A hydraulic cylinder pulls each jaw of a brick clamp shut. Its base eye is held by a Ø30 pin between two of these pieces, one on either side, which stand on the jaw's top plate.

Take the pin's axis as datum. The top plate's upper face is 65 mm below it. The plate ends 52 mm ahead, toward the middle of the clamp, and 83 mm behind. The eye is 40 mm wide and wants 1 mm of play a side.

At 160 bar the cylinder pulls with 60 kN toward the middle, parallel to the plate, shared by the pair. Expect 330,000 grips over the clamp's life. The pin goes in by hand from the side. The yearly number is 160.

Each piece takes 30 kN. In 15 mm of S355 the Ø30 pin bears with 67 MPa. An eye of 33 mm radius leaves 18 mm beside the hole, and the section there sees 56 MPa.

The pull also tips the lug toward the middle: 30 kN × 65 mm = 1.95 kNm at the base. I make the base 112 mm long, which brings that down to 62 MPa in the plate. It reaches 72 mm behind the pin, where the weld is in tension, and 40 mm ahead. Both ends stay at least 11 mm inside the top plate's edges, enough for the weld to run round them.

The outline is laser cut and the hole bored, with a 1 mm lead-in for the pin. A mandrel keeps each pair in line during welding.

The model, in FreeCAD:

```python
"""Jaw lug."""

from math import atan, degrees

import FreeCAD as App
import Part
from FreeCAD import Vector

lead_in = 1
pin_d = 30
ram_z = 800
lug_t, lug_r, jaw_lug_heel, jaw_lug_toe = 15, 33, 72, 40
leg_high = 720
TOP_PLATE_T = 15
jaw_top = leg_high + TOP_PLATE_T


def lug(radius, height, heel, toe):
    """An eye about the origin with tangent flanks, on a base at -height that runs from -heel to toe."""
    touch = []
    for foot, way in ((Vector(toe, -height, 0), 1), (Vector(-heel, -height, 0), -1)):
        flank = (foot.Length**2 - radius**2) ** 0.5
        turn = App.Rotation(Vector(0, 0, 1), way * degrees(atan(flank / radius)))
        touch.append(turn.multVec(foot) * (radius / foot.Length))
    sides = Part.makePolygon([touch[1], Vector(-heel, -height, 0), Vector(toe, -height, 0), touch[0]])
    eye = Part.Arc(touch[0], Vector(0, radius, 0), touch[1]).toShape()
    return Part.Face(Part.Wire(sides.Edges + [eye]))


profile = lug(lug_r, ram_z - jaw_top, jaw_lug_heel, jaw_lug_toe)
part = profile.translated(Vector(0, 0, -lug_t / 2)).extrude(Vector(0, 0, lug_t))

pin_hole = Part.makeCylinder(pin_d / 2, lug_t, Vector(0, 0, -lug_t / 2))
countersink = Part.makeCone(pin_d / 2, pin_d / 2 + lead_in, lead_in, Vector(0, 0, lug_t / 2 - lead_in))

result = part.cut(pin_hole).cut(countersink)
Part.show(result)
```
